Between a peroxide tank and the dome above it we need a filling neck, which also holds the dome up. Heights are from the top of the tank's lid.

- The lid is polypropylene, 4 mm thick. Its opening is 40.2 mm round, with two flats 36.2 mm apart, left and right.
- The dome's underside is 61.5 mm up, with a gasket under it that is squeezed to 1.6 mm. The dome has a 44.6 mm opening and three screws, 4.2 x 13 mm tapping, at 28.5 mm radius: one at the front, the others 120 degrees either side.
- The cap has an M44 x 2 thread. Its seal, 32 to 42 mm across, presses on the neck's end, 81 mm up.

The tank is also sucked empty through here. A 100 N push on the cap, 92 mm up, must not loosen it. It must never leak. 300 a year.

Only polypropylene welds to a polypropylene lid, and it stands peroxide. At 300 a year I turn it from bar, because a body this thick would sink in a mould.

The foot is 70 mm across and is welded to the lid. A 40 mm pilot goes down through the opening. Its two flats line the part up with the lid, but they let it in either way round. Half a turn out, three screw holes alone would all lie 60 degrees from the dome's, and the weld would make that final. So the part has six, 60 degrees apart, and either way round three of them meet the dome's screws.

The 70 mm body ends in a shoulder 59.9 mm up, which is the dome's underside less the squeezed gasket. Six 3.3 mm holes, 16 mm deep, let the screws cut their own threads. They lie midway between the 44 mm spigot and the outside, with about 4.8 mm of wall outside them. The gasket covers the three that stay empty.

The spigot carries the thread and ends at 81 mm. A 32 mm bore leaves it a 6 mm wall, thread included, and lets a suction hose in. The push puts 9.2 N m on the foot, only 0.3 MPa.

The model, in build123d:

```python
"""Filler. Welded to the tank's lid; the dome is screwed to its shoulder, and the cap to its M44 x 2 thread. The tank is sucked empty through it."""

import math
from build123d import *

NECK_TOP = 1562
NECK_LAMPS = (0, 120, 240)
HEAD_WALL = 2.5
DOME_TOP = 1812
HANGING = (Align.CENTER, Align.CENTER, Align.MAX)
HEAD_POST = 150
TANK_STAND = 30
HEAD_PLATE_Z = NECK_TOP + HEAD_POST
TANK_WALL = 2
LID_T = 4
LID_Z = HEAD_PLATE_Z + TANK_STAND + TANK_WALL
FILLER_D = 70
FILLER_PILOT = 40
FILLER_SPIGOT = 44
FILLER_SCREW_R = 28.5
FILLER_TOP = 1829
FILLER_FLATS = 36
GASKET_FITTED = 1.6
FILLER_SHOULDER = DOME_TOP - HEAD_WALL - GASKET_FITTED


def sin(angle):
    return math.sin(math.radians(angle))


def cos(angle):
    return math.cos(math.radians(angle))


def tan(angle):
    return math.tan(math.radians(angle))


def polar(radius, angle):
    """The point at that angle from the front."""
    return radius * sin(angle), -radius * cos(angle)


def outline(corners):
    """The face inside these corners, each rounded or chamfered."""
    points, bends = [Vector(*c[:2]) for c in corners], []
    for before, at, after, corner in zip(points[-1:] + points, points, points[1:] + points[:1], corners):
        radius = corner[2] if len(corner) > 2 else 0
        u, v = (before - at).normalized(), (after - at).normalized()
        half = u.get_angle(v) / 2
        if radius > 0:
            bends.append((at + u * (radius / tan(half)), at + (u + v).normalized() * (radius / sin(half) - radius), at + v * (radius / tan(half))))
        else:
            bends += [(at - u * radius,), (at - v * radius,)]
    edges = []
    for bend, following in zip(bends, bends[1:] + bends[:1]):
        if len(bend) == 3:
            edges.append(Edge.make_three_point_arc(*bend))
        if (following[0] - bend[-1]).length > 1e-6:
            edges.append(Edge.make_line(bend[-1], following[0]))
    face = Face(Wire(edges))
    return face if face.normal_at().Z > 0 else -face


def turned(face):
    """That half section, (radius, height), revolved about z."""
    return Solid.revolve(Plane.XZ * face, 360, Axis.Z)


def circle_of(radius, angles):
    return [polar(radius, a) for a in angles]


def drill(places, d, depth=None):
    """Holes from these places along their -z, in the part that is being built; through, if no depth is given."""
    with Locations(*places):
        if depth:
            Cylinder(d / 2, depth, align=HANGING, mode=Mode.SUBTRACT)
        else:
            Hole(d / 2)


SIDES = [Rot(0, 0, 0), Rot(0, 0, 180)]

shoulder, top = FILLER_SHOULDER - LID_Z - LID_T, FILLER_TOP - LID_Z - LID_T
with BuildPart() as filler:
    add(turned(outline([(16, -LID_T, -0.5), (FILLER_PILOT / 2, -LID_T, -0.5), (FILLER_PILOT / 2, 0), (FILLER_D / 2, 0, -0.3), (FILLER_D / 2, shoulder, -0.5),
                        (FILLER_SPIGOT / 2, shoulder), (FILLER_SPIGOT / 2, top, -1.3), (16, top, -1)])))
    with Locations(*[side * Pos(FILLER_FLATS / 2, 0) for side in SIDES]):
        Box(5, FILLER_PILOT, LID_T, align=(Align.MIN, Align.CENTER, Align.MAX), mode=Mode.SUBTRACT)
    # The flats let it in either way round, so the dome's three screws have holes for both
    drill([(*point, shoulder) for point in circle_of(FILLER_SCREW_R, [a + turn for a in NECK_LAMPS for turn in (0, 180)])], 3.3, 16)

result = filler.part
```
